A worm gearmotor tilts the 235 kg upper body of a display figure through a crank and a rod. Design the crank; one goes in each figure, 20 a year. The gearmotor turns it right round at 6 rpm with a rated 330 N m. Its 35 mm shaft stands 59.5 mm out of a 42 mm collar and has a 10 x 8 mm key, 56 mm long, round at its inner end and square at its outer one, sunk 5 mm into the shaft. There is an M12 thread in the shaft's end. The rod end, with a 16 mm bore, circles at 81 mm from the shaft's axis on the crank's outer side, spaced 24 mm off it, and pushes with up to 3.4 kN. An inductive switch, its face 103 mm from the axis, must sense the crank once a turn within 5 mm. The drive works in damp air under a skin.

The key decides the thickness. 330 N m at a radius of 17.5 mm is 18.9 kN on a flank 3 mm high. Over the 51 mm of straight flank that is 123 MPa. A 20 mm thick crank would see over 300 MPa and soon work loose, as the body's weight presses on the key from the other side after each dead centre, twice a turn.

So the crank is 60 mm thick. That covers the whole key and stands 0.5 mm past the shaft's end, so a washer and the M12 screw clamp it against the collar. No set screw is needed.

It is flame-cut from S355 plate, then bored to 35 mm, tapped, broached and zinc-plated. The hub has a 35 mm radius, which leaves 14 mm behind the keyway. The keyway lies opposite the pin, away from the arm.

The outer end has a 20 mm radius round the M16 pin thread. It passes the switch at 2 mm.

The model, in build123d:

```python
"""Hip crank."""

import math
from collections import namedtuple
from itertools import pairwise
from build123d import *

THICK = 12  # the motor's plate, not the crank


def polar(length, angle, start=(0, 0)):
    return start[0] + length * math.cos(math.radians(angle)), start[1] + length * math.sin(math.radians(angle))


def bearing_of(a, b):
    return math.degrees(math.atan2(b[1] - a[1], b[0] - a[0]))


def belt(*rounds):
    """The outline that runs counter-clockwise round circles (x, y, r); a negative r is a hollow corner, 0 a sharp one."""
    ends = []
    for (ax, ay, ar), (bx, by, br) in pairwise([*rounds, rounds[0]]):
        out = bearing_of((ax, ay), (bx, by)) - math.degrees(math.acos((ar - br) / math.dist((ax, ay), (bx, by))))
        ends.append((polar(ar, out, (ax, ay)), polar(br, out, (bx, by))))
    edges = []
    for (a, b), (c, _) in pairwise([*ends, ends[0]]):
        edges.append(Edge.make_line(a, b))
        if math.dist(b, c) > 0.001:
            edges.append(Edge.make_tangent_arc(b, Vector(b) - Vector(a), c))
    return Face(Wire(edges))


ON_FLOOR = (Align.CENTER, Align.CENTER, Align.MIN)
BOARD_LIFT = 8
Kit = namedtuple("Kit", "pin plate gap crank hub lobe proud spacer screw key set_screw rod_end nut lift")
MASSIVE = Kit(16, THICK, 12, 60, 35, 20, -0.5, (28, 24), 65, (10, 8, 56, 5), None, (21, 15, 38, 28.58, 64, 28, 22, 22), (24, 8), BOARD_LIFT)
Gearmotor = namedtuple("Gearmotor", "name kit width wheel worm reach motor length shaft circle screw screw_length torque rpm slips", defaults=(None,))
LARGE = Gearmotor("Large", MASSIVE, 140, 103, -90, 190, 110, 195, 35, 130, 10, 30, 330, 6)
Drive = namedtuple("Drive", "motor pivot lever angle centre throw rod heading switch")
HIP_DRIVE = Drive(LARGE, (0, 0), 380, 102, (480, 370), 81, 480, -90, -90)  # the crank takes only its throw, 81, from here


def plate(outline, thick, holes=(), windows=()):
    """A flat piece on z = 0; holes are (diameter, centres)."""
    with BuildPart() as piece:
        with BuildSketch():
            add(outline)
            for diameter, centres in holes:
                with Locations(*centres):
                    Circle(diameter / 2, mode=Mode.SUBTRACT)
            for window in windows:
                add(window, mode=Mode.SUBTRACT)
        extrude(amount=thick)
    return piece.part


motor = LARGE
throw = HIP_DRIVE.throw

kit = motor.kit
width, high, _, depth = kit.key
with BuildPart() as piece:
    add(plate(belt((0, 0, kit.hub), (throw, 0, kit.lobe)), kit.crank, [(motor.shaft, [(0, 0)]), (kit.pin, [(throw, 0)])]))
    Box(motor.shaft / 2 + high - depth + 0.3, width, kit.crank, align=(Align.MAX, Align.CENTER, Align.MIN), mode=Mode.SUBTRACT)
    if kit.set_screw:
        with Locations(Pos(0, 0, kit.crank / 2) * Rot(-90, 0, 0)):
            Cylinder(kit.set_screw[0] / 2, 2 * kit.hub, align=ON_FLOOR, mode=Mode.SUBTRACT)

result = piece.part
```
